Needed: 40,000 electrical screens a year, each for a row of eight RJ45 sockets at 16 mm pitch in a plastic body 127.4 wide and 15 high. Heights are from the circuit board's top and depths from the panel's front: the body runs from depth 0.2 to 17.5 and its socket inserts go in from the rear; it has side grooves at each socket, 13.5 across and 6.9 deep at height 7.7, where the screen must touch a plug shell 11.6 wide. The screen must also join the board's earth copper, the back of the steel face at depth 1.5 (metal above height 15.8) and a removable steel flange at depth 4 (metal above height 20.4), while passing a window 128.6 wide, with its lower edge at height 1.2, and staying in front of terminal blocks at depth 19.5. Face and flange are galvanised and painted.

One piece has to be wrapper, solder terminal and some two dozen springs, so I choose brass C260 in hard temper, 0.2 thick, stamped in a progressive die and nickel plated. It slips over the body from the front; its back is folded down last and shuts the inserts in. Four legs at the ends and three at the back go into the board.

Each socket has two fingers, 2 wide and about 5.3 long, with turned-out tips so that the plug can be drawn out again. A plug spreads each by 0.3, which gives 0.9 N at about 360 MPa; hard C260 yields at about 430.

Between the sockets, seven fingers 4 wide are raised from the roof: four lean on the face, three on the flange. Once fitted, they rise 11.5, to height 26.6, well above the flange's lower edge. That length makes them soft, about 0.6 N per millimetre, so errors in the steelwork change the pressure little.

Bent only as far as the steel, these seven would touch it with no pressure. I therefore bend them 5° further, four forward and three back: that is 1 mm at the tip, and gives about 0.6 N each at 250 MPa. So light a finger does not cut through paint, so face and flange must each be masked to leave a bare zinc strip 5 high, centred on height 26.6, where the tips press.

The part in FreeCAD (millimetres):

```python
"""Jack shield."""

import math

import FreeCAD as App
import Part
from FreeCAD import Vector

PORTS, PITCH = 8, 16
PORT_X = [(i - (PORTS - 1) / 2) * PITCH for i in range(PORTS)]
WEB_X = [x + PITCH / 2 for x in PORT_X[:-1]]
SHEET = 1.5
FLANGE_Y = 4
TAIL = 3  # solder tails below the board's top
JACK_H = 15
JACK_Y = 17.5
PLUG_W = 12.04
PLUG_H = 6.94
PLUG_Z = 3.7
LATCH_W = 6.3
LATCH_Z = 12.2
KEY_W = 4.06
KEY_Z = 14.1
PORT_STEPS = [(PLUG_W, PLUG_Z + PLUG_H), (LATCH_W, LATCH_Z), (KEY_W, KEY_Z)]
CHIN = 1.7  # the block steps back under the window
SHIELD_T, SHIELD_R, SHIELD_W, SHIELD_PLAY, SHIELD_RELIEF = 0.2, 0.2, 128, 0.15, 0.8
ROOF_Z, BACK_Y, BACK_Z = JACK_H + SHIELD_T / 2, JACK_Y + SHIELD_R + SHIELD_T / 2, 1.5  # the back is folded down after fitting
SPRING_W, SPRING_GAP, SPRING_Z = 2, 0.4, PLUG_Z + 4  # fingers with turned-out tips wipe the plug's shell, which spreads each by 0.3
SPRING_LINE = [(7, SHIELD_T / 2), (6.4, SHIELD_T / 2), (5.6, 5.3), (5.9, 6.3)]
BOND_W = 4
BOND_H = 11.5
BOND_ROOT = 1.6
BOND_Y = 2.2
BOND_PRELOAD = 5  # degrees that each finger is bent past the steel, 1 mm at its tip
BOND_SLOT = BOND_Y - BOND_ROOT + BOND_H + SPRING_GAP
BONDS = [(WEB_X[::2], SHEET + SHIELD_T / 2), (WEB_X[1::2], FLANGE_Y - SHIELD_T / 2)]
LEG_W, LEG_Y, GATE_ROOM = 1.2, (6, 13), 2.2  # the jack block's gate lies between the legs
BACK_LEGS = [(x, BACK_Y) for x in WEB_X[1::2]]
SHIELD_SHOULDER = JACK_H + SHIELD_T - SHIELD_RELIEF
ROOF_LINE = [(SHIELD_T / 2, SHIELD_SHOULDER), (SHIELD_T / 2, ROOF_Z), (BACK_Y, ROOF_Z), (BACK_Y, BACK_Z)]
SHIELD_SIDE = [(0, CHIN), (CHIN, CHIN), (CHIN, 0),
               *[(y + s * LEG_W / 2, z) for y, fore, aft in zip(LEG_Y, (0, GATE_ROOM), (GATE_ROOM, 0)) for s, z in ((-1, fore), (-1, -TAIL), (1, -TAIL), (1, aft))],
               (JACK_Y, 0), (JACK_Y, SHIELD_SHOULDER), (0, SHIELD_SHOULDER)]

XY = App.Rotation()
YZ = App.Rotation(Vector(1, 1, 1), 120)


def folded(origin, rotation, line, thickness, radius):
    """The section of a sheet folded along a middle line, with this inside radius."""
    points = [Vector(*p) for p in line]
    runs = [(b - a).normalize() for a, b in zip(points, points[1:])]
    sides = [Vector(-d.y, d.x) * (thickness / 2) for d in runs]
    there, back = [], []
    for i, p in enumerate(points[1:-1]):
        half = runs[i].getAngle(runs[i + 1]) / 2
        setback = (radius + thickness / 2) * math.tan(half)
        a, b = p - runs[i] * setback, p + runs[i + 1] * setback
        inward = (runs[i + 1] - runs[i]).normalize()
        centre = p + inward * ((radius + thickness / 2) / math.cos(half))
        left, right = a + sides[i], a - sides[i]
        there.append((left, centre - inward * left.distanceToPoint(centre), b + sides[i + 1]))
        back = [(b - sides[i + 1], centre - inward * right.distanceToPoint(centre), right)] + back

    first, last = points[0] + sides[0], points[-1] + sides[-1]
    first_back, last_back = points[0] - sides[0], points[-1] - sides[-1]
    edges = []
    for start, bends, end, across in ((first, there, last, last_back), (last_back, back, first_back, first)):
        for a, middle, b in bends:
            edges.append(Part.LineSegment(start, a).toShape())
            edges.append(Part.Arc(a, middle, b).toShape())
            start = b
        edges.append(Part.LineSegment(start, end).toShape())
        edges.append(Part.LineSegment(end, across).toShape())
    section = Part.Face(Part.Wire(edges))
    section.Placement = App.Placement(origin, rotation)
    return section


def bond_line(tip_y):
    """A bonding finger's middle line before fitting; the steel then presses its tip back to tip_y."""
    length, lean = math.hypot(tip_y - BOND_Y, BOND_H), math.atan2(tip_y - BOND_Y, BOND_H)
    lean += math.copysign(math.radians(BOND_PRELOAD), lean)
    return [(BOND_ROOT, ROOF_Z), (BOND_Y, ROOF_Z), (BOND_Y + length * math.sin(lean), ROOF_Z + length * math.cos(lean))]


# face and ends, with the legs
x, y = (SHIELD_W - SHIELD_T) / 2, SHIELD_T / 2
shield = folded(
    Vector(0, 0, -TAIL), XY,
    [(-x, JACK_Y), (-x, y), (x, y), (x, JACK_Y)], SHIELD_T, SHIELD_R,
).extrude(Vector(0, 0, JACK_H + TAIL))
side_points = [Vector(-SHIELD_W, v, w) for v, w in SHIELD_SIDE]
side_face = Part.Face(Part.makePolygon(side_points + side_points[:1]))
shield = shield.common(side_face.extrude(Vector(2 * SHIELD_W, 0, 0)))

# roof and back
roof_w = SHIELD_W - 2 * SHIELD_RELIEF
roof = folded(Vector(-roof_w / 2, 0, 0), YZ, ROOF_LINE, SHIELD_T, SHIELD_R).extrude(Vector(roof_w, 0, 0))
shield = shield.fuse(roof)
shield = shield.fuse([
    Part.makeBox(LEG_W, SHIELD_T, TAIL + BACK_Z, Vector(x - LEG_W / 2, y - SHIELD_T / 2, -TAIL))
    for x, y in BACK_LEGS
]).removeSplitter()

# bonding fingers, and the slots that they leave
slot_w = BOND_W + 2 * SPRING_GAP
shield = shield.cut([
    Part.makeBox(slot_w, BOND_SLOT, SHIELD_T, Vector(web - slot_w / 2, BOND_ROOT, JACK_H))
    for web in WEB_X
])
fingers = []
for webs, tip_y in BONDS:
    for web in webs:
        section = folded(Vector(web - BOND_W / 2, 0, 0), YZ, bond_line(tip_y), SHIELD_T, SHIELD_R)
        fingers.append(section.extrude(Vector(BOND_W, 0, 0)))
shield = shield.fuse(fingers).removeSplitter()

# port openings
for w, top in PORT_STEPS:
    width, height = w + 2 * SHIELD_PLAY, top - PLUG_Z + 2 * SHIELD_PLAY
    shield = shield.cut([
        Part.makeBox(width, SHIELD_T, height, Vector(port - width / 2, 0, PLUG_Z - SHIELD_PLAY))
        for port in PORT_X
    ])
width, height = 2 * SPRING_LINE[0][0], SPRING_W + 2 * SPRING_GAP
shield = shield.cut([
    Part.makeBox(width, SHIELD_T, height, Vector(port - width / 2, 0, SPRING_Z - height / 2))
    for port in PORT_X
]).removeSplitter()

# plug fingers
fingers = []
for port in PORT_X:
    for side in (-1, 1):
        line = [(side * u, v) for u, v in SPRING_LINE]
        section = folded(Vector(port, 0, SPRING_Z - SPRING_W / 2), XY, line, SHIELD_T, SHIELD_R)
        fingers.append(section.extrude(Vector(0, 0, SPRING_W)))
shield = shield.fuse(fingers).removeSplitter()

result = shield
Part.show(result)
```
